Where the lead leaves a model-car servo, something must keep dust out and spare the wires. Datum: outer face of the case's end wall, at mid-height of the notch; mm.
- Notch: 5.85 wide and 2.2 high, through an end wall 1.63 thick over case and cover together. A flat cover closes its open side and can press on what lies inside.
- Lead: five wires, each 0.8 across, side by side across the notch's width.
- Hold the lead against light pulls, so that the solder joints inside aren't loaded.
- Ease the bend outside, where the lead twists and moves as the car is serviced.
- Room: 2 inside the wall and 4 outside.
- The wires are threaded through before soldering.
- Dust, damp air, 0 to 60 °C.
- 100,000 a year.

The closing cover can do the clamping, so the piece should be soft and slightly too tall. I mould it in thermoplastic elastomer. The neck is 2.6 mm high in a 2.2 mm notch, so closing the case squeezes it by 0.4 mm onto the wires and seals the gap.

Two flanges, each 1 mm thick and 0.55 mm proud all round, stop it from sliding through the wall. The groove between them is 1.73 mm wide, which leaves 0.05 mm at each face.

One flat slot takes all five wires. It measures 4.0 × 0.7 mm at the inner end, 0.1 mm less than a wire's thickness, so it grips there. It widens outward with 0.5° of draft, which lets the mould's slide pull out.

Outside, a tapered sleeve 2 mm long spreads the lead's bend. With its flange it stands about 3 mm beyond the wall, within the 4 mm allowed.

CAD program (CadQuery, mm):

```python
"""Grommet. X points out of the case, from 0.13 mm inside the end wall's outer face; Y runs across the notch, and Z = 0 is its mid-height."""

from math import radians, tan
import cadquery as cq

LENGTH = 36
LOWER_SEAM, UPPER_SEAM = 3.9, 18.8
DRAFT = 0.5
SLOPE = tan(radians(DRAFT))
FLARE = (UPPER_SEAM - LOWER_SEAM) * SLOPE  # the middle case widens by this toward the base
PLAY = 0.05
BASE_WALL = 1.5
WIRE_D = 0.8  # 28 AWG
WIRES = ["black", "red", "white", "yellow", "brown"]
NECK_W, NECK_H, FLANGE, FLANGE_T, SLEEVE_L, SQUEEZE = 5.8, 2.6, 0.55, 1, 2, 0.1
GROOVE = (LENGTH / 2 - BASE_WALL - PLAY, LENGTH / 2 + FLARE + PLAY)
GROMMET_ENDS = (GROOVE[0] - FLANGE_T - LENGTH / 2, GROOVE[1] + FLANGE_T + SLEEVE_L - LENGTH / 2)


def rounded_rect(width, height, radius):
    return cq.Sketch().rect(width, height).vertices().fillet(radius)


def wire_slot():
    # The ribbon's way through the grommet; it is tightest at the inner end, where it grips the wires
    length = GROMMET_ENDS[1] - GROMMET_ENDS[0]
    profile = rounded_rect(
        len(WIRES) * WIRE_D + 2 * length * SLOPE,
        WIRE_D - SQUEEZE + 2 * length * SLOPE,
        0.3 + length * SLOPE,
    )
    plane = cq.Plane(origin=(GROMMET_ENDS[1], 0, 0), xDir=(0, 1, 0), normal=(-1, 0, 0))
    return cq.Workplane(plane).placeSketch(profile).extrude(length, taper=DRAFT)


# Two flanges hold it in the notch, and a sleeve eases the lead's bend
inside, outside = (x - LENGTH / 2 for x in GROOVE)
flange = rounded_rect(NECK_W + 2 * FLANGE, NECK_H + 2 * FLANGE, 0.8)
inner_flange = cq.Workplane("YZ", origin=(inside - FLANGE_T, 0, 0)).placeSketch(flange).extrude(FLANGE_T)
outer_flange = cq.Workplane("YZ", origin=(outside, 0, 0)).placeSketch(flange).extrude(FLANGE_T)
neck = (
    cq.Workplane("YZ", origin=(inside, 0, 0))
    .placeSketch(rounded_rect(NECK_W, NECK_H, 0.3))
    .extrude(outside - inside)
)
sleeve = (
    cq.Workplane("YZ", origin=(outside + FLANGE_T, 0, 0))
    .placeSketch(rounded_rect(NECK_W + 0.3, NECK_H + 0.3, 0.9))
    .extrude(SLEEVE_L, taper=7)
)
grommet = neck.union(inner_flange).union(outer_flange).union(sleeve).cut(wire_slot())

result = grommet
```
